On a tracked robot, a front bracket is screwed to the hull but stands away from it at its lower end. This part fills that gap around the lower screw, so that tightening doesn't bend the bracket.

- Gap between the two parallel faces: 15 mm.
- An M8 screw passes through the middle, with a clamping force of about 10 kN.
- The bracket is 22 mm wide; nothing should stick out beside it.
- It sits outside in mud and water.
- Quantity: 20 a year.

The job is pure compression between two flat faces, so a turned sleeve does it. Its length is the gap, 15 mm, and the bore is 9 mm, the usual clearance for M8.

The outside diameter is the free choice. At 20 mm it stays 1 mm inside each edge of the 22 mm bracket. With 0.3 mm chamfers on all four edges, the end faces keep about 223 mm² of contact, so 10 kN of clamping gives 45 MPa. Aluminium 6061-T6 carries that without being crushed.

It needs no thread or location of its own, since the screw holds it in place. Both ends are alike, so it cannot be fitted the wrong way round.

The part in build123d (millimetres):

```python
"""Upright boss."""

from build123d import *

CLEAR = {3: 3.4, 4: 4.5, 5: 5.5, 6: 6.6, 8: 9}
UPRIGHT_X = 110
UPRIGHT_BOSS_D = 20
HULL_X = 95


def section(*corners, plane=Plane.XZ):
    """A closed outline; a third number on a corner is its chamfer."""
    points = []
    for k, corner in enumerate(corners):
        here = Vector(*corner[:2])
        beside = (corners[k - 1], corners[(k + 1) % len(corners)])
        points += [here + (Vector(*p[:2]) - here).normalized() * corner[2] for p in beside] if len(corner) == 3 else [here]
    with BuildSketch(plane) as outline:
        with BuildLine():
            Polyline(points, close=True)
        make_face()
    return outline.sketch


bore = CLEAR[8]
outside = UPRIGHT_BOSS_D
length = UPRIGHT_X - HULL_X

with BuildPart() as ring:
    revolve(section((bore / 2, 0, 0.3), (outside / 2, 0, 0.3), (outside / 2, length, 0.3), (bore / 2, length, 0.3)))

result = ring.part
```
